Structural floor of a SCARA forearm; everything in the forearm stands on it. Datum: elbow axis, z = 0 on the underside.

- x = 0: elbow drive, Ø93, its Ø114 rim bearing at z = 22; eight M5 on Ø103.
- x = 200: lower nut bearing, body Ø48, flange Ø64 bearing at z = 4, six M4 on Ø56. Upper nut carrier, Ø88 pilot at z = 22, four M4 on Ø98.
- A pulley of 39.2 mm radius turns on the nut above z = 6.8. Its belt runs to a pinion at x = 87.9, in a yoke 36 × 54 mm that hangs to z = 1.5 and slides 2 mm each way; its ears bear at z = 22, on M4 at y = ±48.
- Motor pillars: M5 at (67.6 ± 20, ±60), M4 at (145.7 ± 12, ±44).
- The inner arm passes 5 mm below.
- Elbow stop: an M10 screw from below at x = 57, whose head takes 980 N sideways at the drive's peak.
- Cover: its skirt passes about 1.5 mm outside the plate's sides; M4 screws from below at (117, ±41), and four M4 in the back.
- Worst loads: 640 N along the nut axis; 425 N sideways at the lowered tool, z = -323, when 6 kg swings at full speed with the arm straight.
- 60 a year.

Belt, pulley and yoke must sink into a plate only 22 mm thick. Milling those wells from solid wastes metal, so the chassis is sand cast in A356 with the wells in the pattern and stock on the machined faces.

The belt well has a 5 mm floor and a 42 mm radius round the nut, which clears the pulley by 1.8 mm below and 2.6 mm at the side. A 42 × 60 mm window lets the yoke hang through and slide.

Elbow bore, nut bore and carrier pilot are cut in one set-up, so the two axes stay parallel. A 3 mm boss under the nut makes the metal there 7 mm thick, for the flange's M4 threads, and still passes over the inner arm.

The weakest section is near x = 100, where window and side pockets leave about 50 mm of full height. With 640 N at 100 mm from it, the stress is 64,000/(50 × 22²/6) = 16 MPa. The swinging tool loads it more: 425 N at 334 mm below the middle of the plate gives 142,000/(50 × 22²/6) = 35 MPa. Even as cast, A356 yields only at about 80 MPa.

CAD program (build123d, mm):

```python
"""Chassis."""

import math
from typing import NamedTuple
from build123d import *

PITCH = {3: 0.5, 4: 0.7, 5: 0.8, 6: 1.0, 8: 1.25, 10: 1.5, 12: 1.75, 20: 2.5}
CLEAR = {3: 3.4, 4: 4.5, 5: 5.5, 6: 6.6, 8: 9.0}
COUNTERBORE = {3: 6.5, 4: 8.0, 5: 10.0, 6: 11.0, 8: 15.0}
LEAD_IN = 0.5
REAM_STOCK, REAM_ROOM = 0.2, 1.8  # the drill is so much smaller than the reamer, and goes so much deeper
CENTRE = [(0, 0)]


class Holes(NamedTuple):
    """Like holes in one face, whose z points out of the metal. kind: drill, ream, ream blind, tap (blind) or tap through."""

    face: Plane
    at: list
    d: float
    depth: float
    kind: str = "drill"
    bore: tuple = (0, 0)  # counterbore: diameter, depth
    sink: float = 0  # diameter of a 90 degree countersink
    fine: float = 0  # pitch of a fine thread

    @property
    def pitch(self):
        return self.fine or PITCH[self.d]

    def seats(self, frame=Location(), lift=0):
        """Where the screws of these holes bear."""
        return [frame * self.face.location * Pos(x, y, lift - self.bore[1]) for x, y in self.at]

    def threads(self):
        ends = [[list(self.face.from_local_coords((x, y, z))) for z in (0, -self.depth)] for x, y in self.at]
        return [{"male": False, "d": self.d, "pitch": self.pitch, "from": a, "to": b} for a, b in ends]


def top(z):
    return Plane.XY.offset(z)


def under(z):
    return Plane((0, 0, z), (1, 0, 0), (0, 0, -1))


def facing(origin, way, across=(0, 1, 0)):
    return Plane(origin, across, way)


def clearance(face, at, m, depth, sunk=0):
    return Holes(face, at, CLEAR[m], depth, bore=(COUNTERBORE[m], sunk) if sunk else (0, 0))


def polar(r, angle, x=0):
    return x + r * math.cos(math.radians(angle)), r * math.sin(math.radians(angle))


def circle_of(count, pcd, start=0, x=0):
    return [polar(pcd / 2, start + 360 * k / count, x) for k in range(count)]


def pairs(*points):
    """Each point and its mirror image across y = 0."""
    return [(x, side * y) for x, y in points for side in (1, -1)]


def corners(x, y):
    return pairs((x, y), (-x, y))


def shifted(points, x, y=0):
    return [(u + x, v + y) for u, v in points]


def mirrored(half):
    """A closed outline from its half at y > 0."""
    return [*half, *[(x, -y) for x, y in reversed(half) if y]]


def grown(points, by):
    """An anticlockwise outline moved outward; by is one distance, or one for each corner."""
    moved = []
    for k, point in enumerate(points):
        before, here, after = (Vector(*points[(k + step) % len(points)]) for step in (-1, 0, 1))
        a, b = (way.normalized().cross(Vector(0, 0, 1)) for way in (here - before, after - here))
        shift = (a + b) * ((by[k] if isinstance(by, list) else by) / (1 + a.dot(b)))
        moved.append((point[0] + shift.X, point[1] + shift.Y))
    return moved


class Tooth(NamedTuple):
    """A timing belt's pitch, pitch line and back; the depth, root radius and tip radius of its pulleys' grooves."""

    pitch: float
    line: float
    back: float
    depth: float
    root: float
    tip: float


class Stage(NamedTuple):
    """A timing belt on a small and a large pulley, whose toothed faces begin at z."""

    tooth: Tooth
    teeth: tuple
    length: int
    width: float
    z: float
    face: float

    @property
    def centres(self):
        (small, large), pitch = self.teeth, self.tooth.pitch
        free = self.length - pitch * (small + large) / 2
        return round((free + math.sqrt(free**2 - 2 * (pitch * (large - small) / math.pi) ** 2)) / 4, 1)

    @property
    def tips(self):
        return [round(count * self.tooth.pitch / math.tau - self.tooth.line, 2) for count in self.teeth]

    @property
    def high(self):
        return self.z + self.face


OUTER_ARM = 200
DRAFT = math.tan(math.radians(1.2))
STOCK = 2.5  # machining allowance of the castings
STOP_BOLT = 10
J2_STOP_R = 57


class Reducer(NamedTuple):
    """A hat-type strain wave unit with a crossed roller bearing."""

    outside: float
    ring_pcd: float
    output: float
    output_pcd: float
    bore: float
    length: float
    screw: int
    flange_o_ring: float
    link_o_ring: float
    ratio: int

    @property
    def ring_screws(self):
        return clearance(top(RING_T), circle_of(12, self.ring_pcd, 15), self.screw, RING_T)

    @property
    def output_threads(self):
        return Holes(top(self.length), circle_of(16, self.output_pcd), self.screw, 12, "tap")


SIZE_20 = Reducer(90, 84, 70, 62, 48, 33.5, 3, 74, 52, 50)
RING_T = 22
REGISTER_WALL = 1.5
COVER_WALL = 3
COVER_LEAN = 0.2  # the share of a side's narrowing that is straight draft; the rest is bow
COVER_ROWS = [
    (-85, 59, 205, 39, 214, 31), (-40, 71, 212, 45, 220, 37), (5, 80, 215, 48, 223, 41), (50, 85, 208, 49, 219, 40), (95, 84, 194, 50, 208, 38),
    (140, 80, 175, 51, 194, 37), (185, 73, 151, 52, 178, 37), (230, 62, 121, 51, 158, 37), (275, 48, 84, 43, 134, 34),
]
COVER_PILLARS_AT = pairs((117, 41))
NOSE_RIBS_AT = pairs((250, 26))
NOSE_NOTCH = (2, 4)
REAR_SEAT_X = -56.5
REAR_SCREWS_AT = [(27, 11), (-27, 11)]
REAR_SEAT = facing((REAR_SEAT_X, 0, 0), (-1, 0, 0), (0, -1, 0))
SKIRT_SCREWS = Holes(REAR_SEAT.offset(8), [(50, 16), (-50, 16)], CLEAR[4], 8, bore=(8.5, 4.3))
DECK, CHASSIS_FLOOR, CHASSIS_GAP = 22, 5, 1.5
NUT_BOSS_D, NUT_BOSS_H, NUT_SEAT_D, NUT_SEAT_Z = 64, 3, 66, 4  # the boss passes over the link when the elbow folds
HTD_5M = Tooth(5, 0.57, 1.7, 2.16, 1.63, 0.45)
GT_3 = Tooth(3, 0.38, 1.27, 1.17, 0.9, 0.25)
J3_STAGE = Stage(HTD_5M, (30, 36), 430, 10, 54, 11)
J4_FIRST = Stage(GT_3, (20, 90), 300, 9, 34, 11)
J4_SECOND = Stage(HTD_5M, (16, 48), 390, 12, 8, 13.5)
J3_MOTOR_X, PINION_X = OUTER_ARM - J3_STAGE.centres, OUTER_ARM - J4_SECOND.centres
J4_MOTOR_X = PINION_X + J4_FIRST.centres
J3_PILLARS_AT = corners(20, 60)
J4_PILLARS_AT = corners(12, 44)
CARRIER_SCREWS_AT = pairs((0, 48))
NUT_BODY = 48
NUT_PCD = 56
NUT_CARRIER_TOP = 40
NUT_CARRIER_PILOT = 88
NUT_CARRIER_PILOT_H = 2
NUT_SCREWS_AT = circle_of(6, NUT_PCD, 30)
NUT_CARRIER_SCREWS = clearance(top(NUT_CARRIER_TOP), pairs(polar(49, 45), polar(49, 110)), 4, NUT_CARRIER_TOP - DECK, 6)
J2_FLANGE_D = SIZE_20.outside + 2 * REGISTER_WALL
J2_RIM_AT = circle_of(8, 103, 22.5)
NOSE_T = 2.5
NOSE_SCREWS = clearance(under(-NOSE_T), [(OUTER_ARM + 47.5, 0), *pairs((122, 31))], 3, NOSE_T)
BELT_WELL, BELT_WINDOW, YOKE_WINDOW = (16, 42), (136, 40, 24), (42, 60)  # radii at its two ends; x, length and width of the window in its floor; the way of the yoke
CHASSIS_POCKETS, CHASSIS_POCKET = pairs((108, 59)), (22, 24)
CHASSIS_BACK, CHASSIS_NOSE = [(REAR_SEAT_X - STOCK, 52)], [(254, 42), (260, 15), (260, 0)]
CHASSIS_STATIONS, CHASSIS_R = (-48, -10, 30, 70, 110, 150, 185, 215, 242), 8
COVER_SCREWS = clearance(under(0), COVER_PILLARS_AT, 4, DECK, 5)
J2_STOP_BOLT = Holes(under(0), [(J2_STOP_R, 0)], STOP_BOLT, DECK, "tap through", bore=(16.5, 6))  # the head passes 1 over the link's faced deck
ACCESSORY_AT = pairs((OUTER_ARM + 45, 15), (OUTER_ARM, 52), (OUTER_ARM - 35, 50), (OUTER_ARM - 55, 56), (58, 66), (78, 66))
CHASSIS_UNDER_HOLES = [
    COVER_SCREWS,
    J2_STOP_BOLT,
    Holes(under(0), ACCESSORY_AT, 4, 12, "tap"),
    Holes(under(0), NOSE_SCREWS.at, 3, 8, "tap"),
    Holes(under(-NUT_BOSS_H), shifted(NUT_SCREWS_AT, OUTER_ARM), 4, NUT_BOSS_H + NUT_SEAT_Z, "tap through"),
]
CHASSIS_REAR_THREADS = Holes(REAR_SEAT, [*REAR_SCREWS_AT, *SKIRT_SCREWS.at], 4, 9, "tap")
CHASSIS_EARTH = Holes(top(DECK), [(-46, -44)], 4, 11, "tap")
CHASSIS_TOP_HOLES = [
    CHASSIS_EARTH,
    Holes(top(DECK), [*J2_RIM_AT, *shifted(J3_PILLARS_AT, J3_MOTOR_X)], 5, 12, "tap"),
    Holes(top(DECK), [*shifted(J4_PILLARS_AT, J4_MOTOR_X), *shifted(CARRIER_SCREWS_AT, PINION_X), *shifted(NUT_CARRIER_SCREWS.at, OUTER_ARM)], 4, 11, "tap"),
]


def sketch(points, plane=Plane.XY, radius=0):
    with BuildSketch(plane) as drawn:
        Polygon(*points, align=None)
        if radius:
            fillet(drawn.vertices(), radius)
    return drawn.sketch


def rectangle(size, plane=Plane.XY, radius=0, at=CENTRE):
    with BuildSketch(plane) as drawn:
        with Locations(*at):
            RectangleRounded(*size, radius) if radius else Rectangle(*size)
    return drawn.sketch


def circles(d, plane=Plane.XY, at=CENTRE):
    with BuildSketch(plane) as drawn:
        with Locations(*at):
            Circle(d / 2)
    return drawn.sketch


def slots(length, width, plane=Plane.XY, at=CENTRE, rotation=0):
    with BuildSketch(plane) as drawn:
        with Locations(*at):
            SlotOverall(length, width, rotation=rotation)
    return drawn.sketch


def turned(profile, mode=Mode.ADD):
    """Revolves an outline of (radius, z) about z."""
    revolve(sketch(profile, Plane.XZ), Axis.Z, mode=mode)


def disc(d, z0, z1, at=CENTRE, mode=Mode.ADD):
    extrude(circles(d, top(z0), at), z1 - z0, mode=mode)


def block(x0, x1, y0, y1, z0, z1, radius=0, mode=Mode.ADD):
    extrude(rectangle((x1 - x0, y1 - y0), top(z0), radius, [((x0 + x1) / 2, (y0 + y1) / 2)]), z1 - z0, mode=mode)


def cutter(profile):
    return Solid.revolve(Face(Wire.make_polygon([(r, 0, z) for r, z in profile])), 360, Axis.Z)


def drill(*tables):
    """Cuts sets of holes. A blind thread has three pitches of core hole under it, a blind reamed hole a short one."""
    tools = []
    for holes in tables:
        r, (bore, sunk) = holes.d / 2, holes.bore
        mouth = [(bore / 2, 0), (bore / 2, -sunk), (r, -sunk)] if bore else [(holes.sink / 2, 0), (r, r - holes.sink / 2)] if holes.sink else [(r, 0)]
        foot = [(r, -holes.depth), (0, -holes.depth)]
        if holes.kind in ("tap", "ream blind"):
            less, beyond = (holes.pitch, 3 * holes.pitch) if holes.kind == "tap" else (REAM_STOCK, REAM_ROOM)
            core, floor = r - less / 2, -holes.depth - beyond
            foot[1:] = [(core, -holes.depth), (core, floor), (0, floor - 0.6 * core)]
        tool = cutter([(0, 0), *mouth, *foot])
        tools += [tool.moved(holes.face.location * Pos(x, y)) for x, y in holes.at]
    add(tools, mode=Mode.SUBTRACT)


def bore(face, at, d, depth, lead=LEAD_IN):
    """A seat with a lead-in."""
    tool = cutter([(0, 0), (d / 2 + lead, 0), (d / 2, -lead), (d / 2, -depth), (0, -depth)])
    add(tool.moved(face.location * Pos(*at)), mode=Mode.SUBTRACT)


def cover_row(x):
    """The cover's row at any x, on a parabola through the three nearest."""
    near = sorted(COVER_ROWS, key=lambda row: abs(row[0] - x))[:3]
    weights = [math.prod((x - other[0]) / (row[0] - other[0]) for other in near if other is not row) for row in near]
    return [sum(w * row[k] for w, row in zip(weights, near)) for k in range(6)]


def cover_half_width(x, z):
    _, rim, shoulder_z, shoulder, _, _ = cover_row(x)
    rise = z / shoulder_z
    return rim - (rim - shoulder) * rise * (COVER_LEAN + (1 - COVER_LEAN) * rise)


def on_quill(profile):
    return cutter(profile).moved(Pos(OUTER_ARM, 0))


def chassis_outline():
    """Anticlockwise, just inside the cover's skirt."""
    side = [(x, round(cover_half_width(x, DECK) - COVER_WALL - CHASSIS_GAP)) for x in CHASSIS_STATIONS]
    return mirrored([*CHASSIS_BACK, *side, *CHASSIS_NOSE[:-1]][::-1])


def two_wheels(plane, x0, r0, x1, r1):
    """Two circles on the x axis and the band between them."""
    turn = math.degrees(math.acos((r0 - r1) / (x1 - x0)))
    a, b = polar(r0, turn, x0), polar(r1, turn, x1)
    with BuildSketch(plane) as band:
        with BuildLine():
            Line(a, b)
            ThreePointArc(b, (x1 + r1, 0), (b[0], -b[1]))
            Line((b[0], -b[1]), (a[0], -a[1]))
            ThreePointArc((a[0], -a[1]), (x0 - r0, 0), a)
        make_face()
    return band.sketch


def chassis_casting():
    """As cast: it parts under the plate, with stock on both faces, round the boss, under the nut's flange and in both bores."""
    low, high, foot, pad = -STOCK, DECK + STOCK, -NUT_BOSS_H - STOCK, NUT_SEAT_Z + STOCK
    with BuildPart() as hollows:
        extrude(two_wheels(top(CHASSIS_FLOOR), PINION_X, BELT_WELL[0], OUTER_ARM, BELT_WELL[1]), high - CHASSIS_FLOOR, taper=-2.5)
        for at in CHASSIS_POCKETS:
            extrude(rectangle(CHASSIS_POCKET, top(high), 6, [at]), CHASSIS_FLOOR - high, taper=2.5)
        fillet(hollows.edges().group_by(Axis.Z)[0], 3)
    with BuildPart() as casting:
        loft([sketch(chassis_outline(), top(low), CHASSIS_R), sketch(grown(chassis_outline(), -DRAFT * (high - low)), top(high), CHASSIS_R)])
        boss = NUT_BOSS_D / 2 + STOCK
        add(cutter([(0, foot), (boss - 0.5, foot), (boss, low - 1.5), (boss + 1.5, low), (0, low)]).moved(Pos(OUTER_ARM, 0)))
        add(hollows.part, mode=Mode.SUBTRACT)
        add(on_quill([(0, CHASSIS_FLOOR), (NUT_SEAT_D / 2, CHASSIS_FLOOR), (NUT_SEAT_D / 2 - 1, pad), (0, pad)]))
        extrude(rectangle(BELT_WINDOW[1:], top(CHASSIS_FLOOR), 6, [(BELT_WINDOW[0], 0)]), low - CHASSIS_FLOOR, taper=2.5, mode=Mode.SUBTRACT)
        extrude(rectangle(YOKE_WINDOW, top(low), 4, [(PINION_X, 0)]), high - low, taper=-2, mode=Mode.SUBTRACT)
        r = NUT_BODY / 2 - STOCK
        add(cutter([(0, foot), (r + 0.5, foot), (r - 0.2, low), (r + 0.1, pad), (0, pad)]).moved(Pos(OUTER_ARM, 0)), mode=Mode.SUBTRACT)
        r = J2_FLANGE_D / 2 - STOCK
        turned([(0, low), (r - 0.5, low), (r + 0.5, high), (0, high)], Mode.SUBTRACT)
    return casting.part


def nose_notches():
    return slots(14, NOSE_NOTCH[0], top(DECK), shifted(NOSE_RIBS_AT, 5))


with BuildPart() as machined:
    block(REAR_SEAT_X, 300, -100, 100, 0, DECK)
    disc(NUT_BOSS_D, -NUT_BOSS_H, 0, [(OUTER_ARM, 0)])
with BuildPart() as chassis:
    add(chassis_casting())
    add(machined.part, mode=Mode.INTERSECT)
    bore(top(DECK), (0, 0), J2_FLANGE_D, DECK)
    disc(NUT_SEAT_D, NUT_SEAT_Z, DECK, [(OUTER_ARM, 0)], Mode.SUBTRACT)
    bore(top(NUT_SEAT_Z), (OUTER_ARM, 0), NUT_BODY, NUT_SEAT_Z + NUT_BOSS_H)
    bore(top(DECK), (OUTER_ARM, 0), NUT_CARRIER_PILOT, NUT_CARRIER_PILOT_H + 0.5)
    extrude(nose_notches(), -NOSE_NOTCH[1], mode=Mode.SUBTRACT)
    drill(*CHASSIS_UNDER_HOLES, *CHASSIS_TOP_HOLES, CHASSIS_REAR_THREADS)

result = chassis.part
```
